Inside a cutter head, the wheel throws brass toward the belt that drives it. We want a wall between them that also keeps fingers out and steadies the top of the head's cover.

Coordinates start at the wheel's centre: x to the rear, y along the spindle, z up. The bearing block's flat face is at y = −8.5, from x = −19.5 to 31.5 and z ±18, with M4 threads at x = 24, z = ±11. Behind x = 31.5 the block curves out through this plane over its whole height, back to a round plate at x = 52. A 22 mm spindle flange turns at the origin.

The cover's front wall is inside at x = −23.5, its floor at z = −30 and its top at z = 38.5. The top is 1.5 thick, with a slot from x = 33 to 51.5 over the wall, and a loose guard lies on it. A gauge passes the lower front corner. Chips are the only load. Yearly: 150.

The block's face already lies in the right plane, so a flat sheet screwed to it is enough. I laser-cut it from 1.5 mm DC01, then tumble and powder coat it.

It fills the section between the neighbours with 0.5 mm to spare at the front wall, the top, the floor and the round plate. The lower front corner is cut back to let the gauge by, from z = −6 at the front edge to x = −19.5 at z = −26, and from there straight down. The bottom edge is at z = −29.5. An edge at z = −26 would leave a slot 4 mm high above the cover's floor, too low for a finger but open to chips. The corners are rounded by only 1 mm, so that they open little more. Some chips will still get round the front edge, through the gap of up to 5 mm left at the front wall for the gauge, so the belt has to be brushed clean from time to time.

A 25 mm hole gives the spindle's flange 1.5 mm all round. The rear edge has a notch 37 mm high for the block, from x = 31.5 back, where its curve begins.

A tab from x = 34 to 48 stands up into the cover's slot and holds the sheet top sideways. It ends at z = 39.6, 0.4 below the cover's outer face, so the guard still lies flat.

CAD program (FreeCAD, mm):

```python
"""Belt baffle. Shuts the belt's side of the cover against chips and fingers, and steadies the cover's top."""

import FreeCAD as App
import Part
from FreeCAD import Vector

Y = Vector(0, 1, 0)
BOTH = (-1, 1)


def span(size, middle=0):
    return middle - size / 2, middle + size / 2


CLEAR = {3: 3.4, 4: 4.5, 5: 5.5, 6: 6.6, 8: 9}
SHEET = 1.5
WASHER_D = 22
PLATE_X = 52
COVER_X = -25
COVER_Z = (-31.5, 40)
GAUGE_ROOM = (7.5, 20)  # only the second is used here: the height of the front edge's slope, where the tilted head passes the lowered gauge
BLOCK_X = -19.5
BLOCK_HALF = 18
BLOCK_Y = (-46.5, -8.5)
FORK_R = 5.5
BLOCK_FOOT = (37, 18)
BAFFLE_SCREWS = [Vector(24, BLOCK_Y[1] + SHEET, s * 11) for s in BOTH]
BAFFLE_TAB = (34, 48)  # stands in a slot of the cover's top, under the guard


def block(xs, ys, zs):
    """A box between coordinates."""
    return Part.makeBox(xs[1] - xs[0], ys[1] - ys[0], zs[1] - zs[0], Vector(xs[0], ys[0], zs[0]))


def drill(places, d, depth):
    return [Part.makeCylinder(d / 2, depth, place, -Y) for place in places]


front, back, low, top = COVER_X + SHEET + 0.5, PLATE_X - 0.5, COVER_Z[0] + SHEET + 0.5, COVER_Z[1] - SHEET - 0.5
knee = COVER_Z[0] + 5.5  # from here the front edge runs straight down, clear of the gauge

corners = [(BLOCK_X, low), (back, low), (back, top), (front, top), (front, knee + GAUGE_ROOM[1]), (BLOCK_X, knee)]
outline = Part.makePolygon([Vector(x, BLOCK_Y[1], z) for x, z in corners + corners[:1]])
baffle = Part.Face(outline).extrude(Y * SHEET)
baffle = baffle.makeFillet(1, [e for e in baffle.Edges if e.BoundBox.YLength > SHEET / 2])

baffle = baffle.fuse(block(BAFFLE_TAB, (BLOCK_Y[1], BLOCK_Y[1] + SHEET), (top, COVER_Z[1] - 0.4))).removeSplitter()
baffle = baffle.cut(block((BLOCK_FOOT[0] - FORK_R, back), (BLOCK_Y[1], BLOCK_Y[1] + SHEET), span(2 * BLOCK_HALF + 1)))
baffle = baffle.cut(drill([Vector(0, BLOCK_Y[1] + SHEET, 0)], WASHER_D + 3, SHEET))
baffle = baffle.cut(drill(BAFFLE_SCREWS, CLEAR[4], SHEET))

result = baffle.removeSplitter()
Part.show(result)
```
